This wheel guides a rubber track round the front of a remote-controlled mower. The track's inner face runs 82 mm from the axle, and pairs of steel guide horns stand 20 mm up from it, 38 mm wide over each pair. The wheel turns on two sealed bearings, 47 mm outside and 12 wide, whose outer faces are 68 mm apart; a spacer 29 mm across lies between them. It stands between fork cheeks 94 mm apart, and its top runs through a window 78 mm wide in the track beam. In reverse the track presses on it with 1.3 kN, and up to 2.7 kN at peak. It works in mud, sun and water, and 600 are needed a year.

The horns must run through the middle, so this is a twin-rim wheel 164 mm across, with a groove 42 wide and 23 deep: 2 mm clear on either side and 3 below. The rims are 72 mm apart outside, 3 mm clear of the beam's window on either side and well within the fork.

I turn it from acetal bar. It does not rust, takes up little water and slides well on steel horns. But the wheel is so far specified in natural, cream-coloured acetal, which chalks and turns brittle in the sun; the bar must change to a black, UV-stabilised grade. About 35 mm of solid material lies between bearing and groove, which would sink if moulded.

The bearing seats are 0.09 mm under size. Acetal grows about 0.0046 mm per degree more than steel over 47 mm, so that grip is gone after some 20 degrees of warming. A groove in each seat therefore takes an O-ring, which keeps the outer ring from creeping. The seats are 12.2 mm deep, leaving 0.2 for growth along the axle, and the 40 mm bore clears the spacer.

The model, in build123d:

```python
"""Idler."""

from build123d import *

SIDES = (-1, 1)
IDLER_D = 164
IDLER_W = 68
IDLER_RIMS = 72
RIM_T = 10
WHEEL_GROOVE_W, WHEEL_GROOVE = 42, 23
BEARING_D = 47
BEARING_W = 12
SEAT_D, SEAT_DEPTH, WHEEL_BORE = BEARING_D - 0.09, BEARING_W + 0.2, 40  # deeper than the bearing, so that the acetal can grow along the axle
RING_GROOVE_D = 50.2
RING_GROOVE_W = 2.7


def outline(*corners):
    """A polygon; a corner given with a third number is rounded to that radius."""
    with BuildSketch() as sketch:
        Polygon(*[c[:2] for c in corners], align=None)
        for c in corners:
            if len(c) == 3:
                fillet(sketch.vertices().sort_by_distance((c[0], c[1], 0))[0], c[2])
    return sketch.sketch


def wheel_section(diameter, width, rims):
    """Half of a twin-rim wheel's section, from the middle of its bore to the middle of its groove; its face is sunk inside the rim."""
    r, end, rim, groove = diameter / 2, width / 2, rims / 2, WHEEL_GROOVE_W / 2
    return [(WHEEL_BORE / 2, end - SEAT_DEPTH), (SEAT_D / 2, end - SEAT_DEPTH), (SEAT_D / 2, end - 0.6), (SEAT_D / 2 + 0.6, end), (r - RIM_T + end - rim, end), (r - RIM_T, rim),
            (r - 1.5, rim), (r, rim - 1.5), (r, groove), (r - WHEEL_GROOVE, groove)]


diameter = IDLER_D
width = IDLER_W
rims = IDLER_RIMS

half = wheel_section(diameter, width, rims)
with BuildPart() as part:
    with BuildSketch(Plane.XZ):
        add(outline(*half, *[(r, -z) for r, z in half[::-1]]))
    revolve(axis=Axis.Z)
    with Locations([(0, 0, s * (width - BEARING_W) / 2) for s in SIDES]):
        Cylinder(RING_GROOVE_D / 2, RING_GROOVE_W, mode=Mode.SUBTRACT)

result = part.part
```
